This is the lower body of a 104 g quadcopter: it shields the propellers, houses the boards and must survive a 2 m fall (2 J); 50,000 a year. In mm from the belly's centre, y forward and z up, 39.2 mm propellers turn at (±30, ±25), z 10 to 15, and an arm frame rests at z 14.5 with tenons 1.9 x 4.4 x 2.5 from x ±22.7, clamped by M1.6 screws with 3 mm heads at (±18, 0) and (0, ±18) through a heat sink, a cross 26.4 wide showing in the belly, with ears at z 3.6. Boards take 1.4 mm screws at (±4.5, 35.2, 4.6) and (±4.9, -32.6, 9); the tail has a USB-C socket at z 11.4 and an 8 x 1.6 button at z 7.7, sensors look down at y 33 and 26, and a 14 mm wide camera, its back 6 behind its pivot, tilts 0 to 40° on bushes at y 37.9, z 20.5. A battery plug 13.2 wide lies at y -28 to -25.6, its underside at z 14.7, and the receiver's 0.5 mm aerial wire passes (6.2, 43, 9.5). A pin must reach a boot button through the belly at (0, -32), and a link button at (12.6, 2.9, 6) from the front right duct.

The fall decides the material: unfilled PA6 bends where a glass-filled grade would be more brittle. It is injection moulded, with the belly and ring undersides in one tool half and the tub's inside in the other.

Each propeller gets a 42 mm bore, 1.4 mm clear of the tips. The rings are 3.9 mm deep and have a rounded inlet. Between them sits a tub with a 1.2 mm floor. Its four posts end at z 3.6, with the screw heads recessed to z 2, so 1.6 mm of plastic is clamped.

The mortises leave 0.1 mm beside and outside the tenons, so the frame shares a side blow early. Two lugs with 3.4 mm bores carry the camera's bushes, and faces behind the camera stop it at both ends of its tilt. Twenty slots cool the boards; they open downward through the leaning foot of the wall, so they need no slides. Only the tail openings and lug bores do.

CAD program (FreeCAD, mm):

```python
"""Guard."""

import math
import FreeCAD as App
import Part
from FreeCAD import Vector

ROTOR_X, ROTOR_Y = 30, 25
QUARTERS = {1: (1, 1), 2: (-1, -1), 3: (-1, 1), 4: (1, -1)}
ROTORS = [(sx * ROTOR_X, sy * ROTOR_Y) for sx, sy in QUARTERS.values()]
SIDES = (1, -1)
WINDOW_DRAFT, SHUT_OFF = 3, 5  # lean of the edges beside which steel shuts on steel, and of the steel's own steps
GUARD_TOP, RIM_UNDER, THROAT_UNDER = 14.5, 12.9, 10.6
DUCT_R, LIP_R, RING_R = 21, 3, 25
GUARD_END, CORNER_Y, CORNER_R = 50.3, 51.6, 9
FLANK_ANGLE, WAIST_ANGLE, WAIST_X, WAIST_DIP = 30, 40, 45.8, 0.7
FLOOR = 1.2
TUB = [(0, 6.3, 39.3, -47.4, 22, 24), (3, 8.8, 44.5, -49.8, 23.9, 21.5), (6, 9, 49.7, -49.9, 24, 21.3), (13.2, 9.55, 50.1, -50.1, 24.3, DUCT_R)]
TUB_ROOM = [(FLOOR, 5.8, 39, -46.8, 21.6, 24.5), (3.4, 7.5, 42.8, -48.6, 22.7, 22.7), (6.7, 7.56, 48.5, -48.7, 22.8, 22.62), (25, 7.9, 49.3, -49.2, 23.5, 22.2)]
TAIL_STEP_Y, TAIL_STEP = -35, 1.2
VENT_ANGLES, VENT_W, VENT_TOP, LINK_VENT_TOP = (12, 22, 32, 42, 52), 1.1, 4.8, 8
VENT_END_R = 23.7
POST_AT = 18  # 25.5 mm square board pattern, turned 45 degrees
POSTS = [(POST_AT, 0), (0, POST_AT), (-POST_AT, 0), (0, -POST_AT)]
POST_D, POST_TOP, POST_BORE, POST_SEAT = 5.8, 3.6, 3.8, 2
SINK_REACH = 13.2
SINK_END = 3.8
PORT_FACE, PORT_W, RIM_BREAK = -49.8, 12.6, 0.3  # the port's flat takes the 12.35 x 6.5 body of a USB Type-C plug
TENON_FROM, TENON_TO, TENON_HALF, TENON_L, TENON_PLAY = 22.7, 24.6, 2.2, 2.5, 0.1
RIB_T = 1
AERIAL_CLIP = (6.2, 43, 9.5)
LUG_R, LUG_OUT, LUG_BORE = 2.7, 9.3, 3.4
FLOW_EYE_Y, RANGE_EYE_Y, BOOT_Y = 33, 26, -32
COVER_TOP = 15.3
PIVOT_Y, PIVOT_Z = 37.9, 20.5
TILT_MOST = 40
STACK_CLEAR = 2
SMALL_PILOT = 1.1
SMALL_BOSS = 2.8
SMALL_DEPTH = 3.8
LEAD_IN = 0.25
CAMERA_BACK = -6
FLOW_Z = 4.6
TAIL_Z = 9
THIN_BOARD = 0.8
TAIL_FRONT = -29.8
FLOW_HOLES = [(side * 4.5, 35.2) for side in SIDES]
TAIL_HOLES = [(side * 4.9, -32.6) for side in SIDES]
BOARD_SEATS = [*[(*at, FLOW_Z) for at in FLOW_HOLES], *[(*at, TAIL_Z) for at in TAIL_HOLES]]
USB_W = 8.9
USB_H = 3.2
USB_Z = TAIL_Z + THIN_BOARD + USB_H / 2
BUTTON_W = 8
BUTTON_H = 1.6
BUTTON_Z = 7.7
PLUG_FRONT = -25.6
PLUG_UNDER = 14.7
PLUG_FLOAT = 0.2


def polar(r, angle, about=(0, 0)):
    return about[0] + r * math.cos(math.radians(angle)), about[1] + r * math.sin(math.radians(angle))


def tan(angle):
    return math.tan(math.radians(angle))


def across_x(half):
    """An outline from its right half."""
    return [*half, *[(-p[0], *p[1:]) for p in reversed(half) if p[0]]]


def across_y(half):
    """An outline from its front half."""
    return [*half, *[(p[0], -p[1], *p[2:]) for p in reversed(half) if p[1]]]


def outline(corners, at):
    """A wire through corners (u, v), or (u, v, r) where the corner is rounded; at(u, v) gives the point in space."""
    points = [at(*corner[:2]) for corner in corners]
    ends = []
    for i, corner in enumerate(corners):
        here = points[i]
        if len(corner) == 2:
            ends.append([here])
            continue
        a = (points[i - 1] - here).normalize()
        b = (points[(i + 1) % len(points)] - here).normalize()
        half, r = a.getAngle(b) / 2, corner[2]
        ends.append([here + a * (r / math.tan(half)), here + (a + b).normalize() * (r / math.sin(half) - r), here + b * (r / math.tan(half))])
    edges = []
    for this, following in zip(ends, [*ends[1:], ends[0]]):
        if len(this) == 3:
            edges.append(Part.Arc(*this).toShape())
        if (this[-1] - following[0]).Length > 1e-6:
            edges.append(Part.LineSegment(this[-1], following[0]).toShape())
    return Part.Wire(edges)


def rounded_box(u0, u1, v0, v1, r):
    return [(u0, v0, r), (u1, v0, r), (u1, v1, r), (u0, v1, r)]


def along_z(corners, z0, z1):
    """A plan (x, y) drawn from z0 to z1."""
    return Part.Face(outline(corners, lambda x, y: Vector(x, y, z0))).extrude(Vector(0, 0, z1 - z0))


def along_x(corners, x0, x1):
    """A side view (y, z) drawn from x0 to x1."""
    return Part.Face(outline(corners, lambda y, z: Vector(x0, y, z))).extrude(Vector(x1 - x0, 0, 0))


def along_y(corners, y0, y1):
    """A front view (x, z) drawn from y0 to y1."""
    return Part.Face(outline(corners, lambda x, z: Vector(x, y0, z))).extrude(Vector(0, y1 - y0, 0))


def turned(corners):
    """A profile (r, z) revolved about z."""
    return Part.Face(outline(corners, lambda r, z: Vector(r, 0, z))).revolve(Vector(0, 0, 0), Vector(0, 0, 1), 360)


def pilot(d, z0, z1):
    """A cored hole for a thread-forming screw, with a lead-in at z0."""
    return turned([(0, z0), (d / 2 + LEAD_IN, z0), (d / 2, z0 + math.copysign(LEAD_IN, z1 - z0)), (d / 2 - abs(z1 - z0) * tan(0.5), z1), (0, z1)])


def stacked(levels):
    """A faceted solid through plans, given as (z, corners)."""
    return Part.makeLoft([outline(corners, lambda x, y: Vector(x, y, z)) for z, corners in levels], True, True)


def drafted_box(u0, u1, v0, v1, r, z0, z1, draft):
    """A rounded box drawn from z0 to z1, narrowing by the draft."""
    k = abs(z1 - z0) * tan(draft)
    return stacked([(z0, rounded_box(u0, u1, v0, v1, r)), (z1, rounded_box(u0 + k, u1 - k, v0 + k, v1 - k, r - k))])


def copies(shape, places):
    """The shape at each place (x, y)."""
    return [shape.translated(Vector(x, y, 0)) for x, y in places]


def mirrored(shape):
    """The shape and its twin on the left."""
    return [shape, shape.mirror(Vector(0, 0, 0), Vector(1, 0, 0))]


def guard_plan():
    """Four rings joined by straight flanks, corner bumpers and two waists."""
    rotor = (ROTOR_X, ROTOR_Y)
    flank, waist = polar(RING_R, FLANK_ANGLE, rotor), polar(RING_R, -WAIST_ANGLE, rotor)
    bumper = (flank[0] - (CORNER_Y - flank[1]) * tan(FLANK_ANGLE), CORNER_Y, CORNER_R)
    ring = (*polar(RING_R / math.cos(math.radians(FLANK_ANGLE + WAIST_ANGLE) / 2), (FLANK_ANGLE - WAIST_ANGLE) / 2, rotor), RING_R)
    apex = waist[0] - waist[1] * tan(WAIST_ANGLE)
    waist_r = (WAIST_X - apex) / (1 / math.cos(math.radians(WAIST_ANGLE)) - 1)
    return across_x(across_y([(6.8, GUARD_END, 4), (12.6, GUARD_END - 1.4, 14), bumper, ring, (apex, 0, waist_r)])), waist_r


def tub(levels, corner):
    """The tub with its nose and tail trays, before the ducts shape its walls."""
    body = stacked([(z, across_x([(w - corner, nose), (w, nose - corner * 0.6), (w, ROTOR_Y), (side, ROTOR_Y), (side, -ROTOR_Y), (w, -ROTOR_Y), (w, tail + corner * 0.6), (w - corner, tail)]))
                    for z, w, nose, tail, side, _ in levels])
    step, z = TAIL_STEP_Y + (0.6 if levels[0][0] else 0), levels[0][0]
    return body.cut(along_x([(step + 1.5, z - 0.3), (step, z + TAIL_STEP), (-60, z + TAIL_STEP), (-60, z - 0.3)], -12, 12))


def tub_room():
    wall = [(row[5], row[0]) for row in (*TUB_ROOM[:2], TUB_ROOM[-1])]
    return tub(TUB_ROOM, 1).cut(copies(turned([(0, FLOOR), *wall, (0, wall[-1][1])]), ROTORS))


def nose_bevel():
    """The broken edge of the recess under the lens."""
    half, nose = TUB_ROOM[2][1], TUB_ROOM[2][2] + 0.3
    return stacked([(z, rounded_box(-half - k, half + k, PIVOT_Y + 6.2 - k, nose + k, 0.8 + k)) for z, k in ((GUARD_TOP - RIM_BREAK - 0.3, -0.25), (GUARD_TOP + 0.1, RIM_BREAK + 0.15))])


def duct_air():
    """The bore of a duct, with its bell mouth."""
    wall = [(row[5], row[0]) for row in TUB[:2]]
    return turned([(0, 0), *wall, (DUCT_R, GUARD_TOP - LIP_R - 0.1), (DUCT_R + 0.05, GUARD_TOP + 0.02, LIP_R), (DUCT_R + LIP_R + 0.4, GUARD_TOP + 0.02), (0, GUARD_TOP + 1)])


def vents():
    """Five slots in each wall of the tub; the link button is reached through a taller one."""
    def slot(top):
        blade = along_x(across_x([(VENT_W / 2, top, 0.4), (VENT_W / 2 + (top + 1) * tan(WINDOW_DRAFT), -1)]), DUCT_R - 0.5, RING_R)
        reach = along_y([(0, -1), (VENT_END_R, -1), (VENT_END_R - (top + 2) * tan(SHUT_OFF), top + 1), (0, top + 1)], -2, 2)
        return blade.common(reach)
    slots = []
    for angle in VENT_ANGLES:
        for sx, sy in QUARTERS.values():
            link = angle == VENT_ANGLES[-1] and (sx, sy) == QUARTERS[1]
            heading = (180 if sx > 0 else 0) + sx * sy * angle
            vent = slot(LINK_VENT_TOP if link else VENT_TOP).rotated(Vector(0, 0, 0), Vector(0, 0, 1), heading)
            slots.append(vent.translated(Vector(sx * ROTOR_X, sy * ROTOR_Y, 0)))
    return slots


def sink_plan(grow=0):
    """The heat sink's outline: a cross with hollow flanks."""
    reach, end = SINK_REACH + grow, SINK_END + grow * 0.4
    return across_x(across_y([(end, reach, 1.2 + grow), (7.6 + grow * 0.7, 7.6 + grow * 0.7, 12), (reach, end, 1.2 + grow)]))


def belly_openings():
    """All that the lower half of the mould forms in the floor; its pins end flat against the upper half."""
    post_bore = turned([(0, -1), (POST_BORE / 2 + 0.3, -1), (POST_BORE / 2 + 0.3, 0), (POST_BORE / 2, 0.3), (POST_BORE / 2 - 0.05, POST_SEAT), (STACK_CLEAR / 2, POST_SEAT), (STACK_CLEAR / 2, POST_TOP), (0, POST_TOP)])
    return [along_z(sink_plan(0.2), -1, FLOOR),
            *copies(post_bore, POSTS),
            turned([(0, -1), (2.8, -1), (1.8, 0.6), (1.8, FLOOR), (0, FLOOR)]).translated(Vector(0, FLOW_EYE_Y, 0)),
            along_z(rounded_box(-3.3, 3.3, RANGE_EYE_Y - 1.7, RANGE_EYE_Y + 1.7, 1.2), -1, FLOOR),
            Part.makeCylinder(0.6, FLOOR + 1, Vector(0, BOOT_Y, -1)), *vents()]


def tail_openings():
    """The port's flat, and in it the mouths of the USB-C socket (8.9 x 3.2) and of the tail button."""
    return [along_y(rounded_box(-PORT_W / 2, PORT_W / 2, BUTTON_Z - BUTTON_H, GUARD_TOP + 0.6, 0.5), -60, PORT_FACE),
            along_y(rounded_box(-USB_W / 2 - 0.15, USB_W / 2 + 0.15, USB_Z - USB_H / 2 - 0.15, USB_Z + USB_H / 2 + 0.15, 1.3), -60, -48),
            along_y(rounded_box(-BUTTON_W / 2 - 0.15, BUTTON_W / 2 + 0.15, BUTTON_Z - BUTTON_H / 2 - 0.15, BUTTON_Z + BUTTON_H / 2 + 0.15, 0.6), -60, -48)]


def board_pilots():
    return [pilot(SMALL_PILOT, 0, -SMALL_DEPTH).translated(Vector(*at)) for at in BOARD_SEATS]


def tenon(play):
    """Under the right side of the arm frame; with play, its mortise in the guard. The two take the shear of a crash."""
    return drafted_box(TENON_FROM - 10 * play, TENON_TO + play, -TENON_HALF - play, TENON_HALF + play, 0.5, GUARD_TOP + play, GUARD_TOP - TENON_L - 2 * play, 0.6)


def tray_ribs():
    """Stops that take a USB plug's push off the tail board, ledges under the battery plug, and a notch that grips the receiver's aerial"""
    foot, wall = FLOOR - 0.2, TUB_ROOM[2][1] + 0.5

    def rib(y, top, corners):
        lean = (top - foot) * tan(0.55)
        return along_x([(y - lean, foot), (y + RIB_T + lean, foot), (y + RIB_T, top), (y, top)], -10, 10).common(along_y(corners, -60, 60))
    stop_top, ledge_top, (x, y, z) = TAIL_Z + THIN_BOARD - 0.1, PLUG_UNDER - PLUG_FLOAT, AERIAL_CLIP
    stop = rib(TAIL_FRONT + 0.05, stop_top, [(5.1, foot), (6, foot), (wall, 3.6), (wall, stop_top), (5.2, stop_top)])
    ledge = rib(PLUG_FRONT - RIB_T - 0.2, ledge_top, [(5.6, foot), (6, foot), (wall, 3.6), (wall, RIM_UNDER), (7.25, RIM_UNDER + 0.6), (7.2, ledge_top), (5.75, ledge_top)])
    clip = rib(y, z + 1.2, [(wall, 4.4), (x - 1.6, 3), (x - 1.5, z + 1.2), (x - 0.6, z + 1.2), (x - 0.1, z - 0.5), (x + 0.1, z - 0.5), (x + 0.6, z + 1.2), (wall, z + 1.2)])
    return [*mirrored(stop), *mirrored(ledge), clip]


def lug_bore():
    return Part.makeCylinder(LUG_BORE / 2, 12 - 7.4, Vector(7.4, PIVOT_Y, PIVOT_Z), Vector(1, 0, 0))


def make_guard():
    plan, waist_r = guard_plan()
    stop_y, stop_z = PIVOT_Y + CAMERA_BACK, PIVOT_Z + CAMERA_BACK * tan(TILT_MOST / 2)
    guard = along_z(plan, RIM_UNDER, GUARD_TOP)
    guard = guard.makeFillet(0.5, [e for e in guard.Edges if e.CenterOfMass.z > GUARD_TOP - 0.01])
    # the waists dip outward
    dip = turned([(0, GUARD_TOP - WAIST_DIP), (waist_r - 0.4, GUARD_TOP - WAIST_DIP), (waist_r + 6.2, GUARD_TOP + 0.1), (0, GUARD_TOP + 0.1)])
    guard = guard.cut(copies(dip, [(side * (WAIST_X + waist_r), 0) for side in SIDES]))

    # collars, coved into the rim
    collar = turned([(DUCT_R - 0.5, THROAT_UNDER), (DUCT_R + 1, THROAT_UNDER), (DUCT_R + 1.4, RIM_UNDER - 0.4, 1.8), (RING_R - 0.4, RIM_UNDER + 0.1), (DUCT_R - 0.5, RIM_UNDER + 0.1)])
    # forked keels under the waists
    keel = along_z(across_y([(23.5, 0.55), (38, 0.55, 2), (41.8, 3.1), (42.4, 2.2), (39.1, 0, 0.4)]), RIM_UNDER + 0.1, 11.4)
    # round the mortises
    socket = drafted_box(TENON_FROM, TENON_TO + 1.3, -3.6, 3.6, 0.5, RIM_UNDER + 0.1, THROAT_UNDER + 0.1, 1)
    guard = guard.fuse([*copies(collar, ROTORS), tub(TUB, 2.7), *mirrored(keel), *mirrored(socket)]).removeSplitter()
    guard = guard.cut(copies(duct_air(), ROTORS))

    lug = [(stop_y - 0.9, RIM_UNDER + 0.1), (stop_y - 0.8, stop_z - 0.3), (PIVOT_Y - LUG_R - 0.05, stop_z - 0.3, 0.5), (PIVOT_Y - LUG_R + 0.05, PIVOT_Z + LUG_R, LUG_R - 0.1), (PIVOT_Y + 1.9, PIVOT_Z + LUG_R, LUG_R - 0.1), (PIVOT_Y + 5.4, RIM_UNDER + 0.1)]
    lug = along_x(lug, 7, LUG_OUT + 0.2).common(along_y([(6, 12), (LUG_OUT + 0.1, 12), (LUG_OUT - 0.05, 25), (6, 25)], 25, 50))
    bridge = along_y(across_x([(5, COVER_TOP), (6.5, GUARD_TOP - 0.3)]), -GUARD_END + 0.6, -48.5)  # bridge over the USB socket
    guard = guard.fuse([*mirrored(lug), bridge]).removeSplitter()
    guard = guard.cut([tub_room(), nose_bevel(), *mirrored(tenon(TENON_PLAY))])

    # Stops of the camera: its back lies on their faces when level, and on their slopes when fully up
    stop = along_x([(stop_y - 1.4, FLOOR - 0.2), (stop_y + 0.15, FLOOR - 0.2), (stop_y, stop_z), (stop_y - 1.1, stop_z + 1.1 / tan(TILT_MOST))], 5, 9)
    stop = stop.common(along_y([(5.7, FLOOR - 0.2), (6.2, FLOOR - 0.2), (8, 3.4), (8.4, 13), (8.2, 21), (6, 21)], 25, 50))
    post = turned([(0, 1), (POST_D / 2, 1), (POST_D / 2 - 0.1, POST_TOP - 0.5), (POST_D / 2 - 0.6, POST_TOP), (0, POST_TOP)])
    foot = FLOOR - 0.1
    bosses = [Part.makeCone(SMALL_BOSS / 2 + (top - foot) * tan(1), SMALL_BOSS / 2, top - foot, Vector(x, y, foot)) for x, y, top in BOARD_SEATS]
    guard = guard.fuse([*tray_ribs(), *mirrored(stop), *copies(post, POSTS), *bosses]).removeSplitter()
    return guard.cut([*board_pilots(), *belly_openings(), *tail_openings(), *mirrored(lug_bore())])


result = make_guard()
Part.show(result)
```
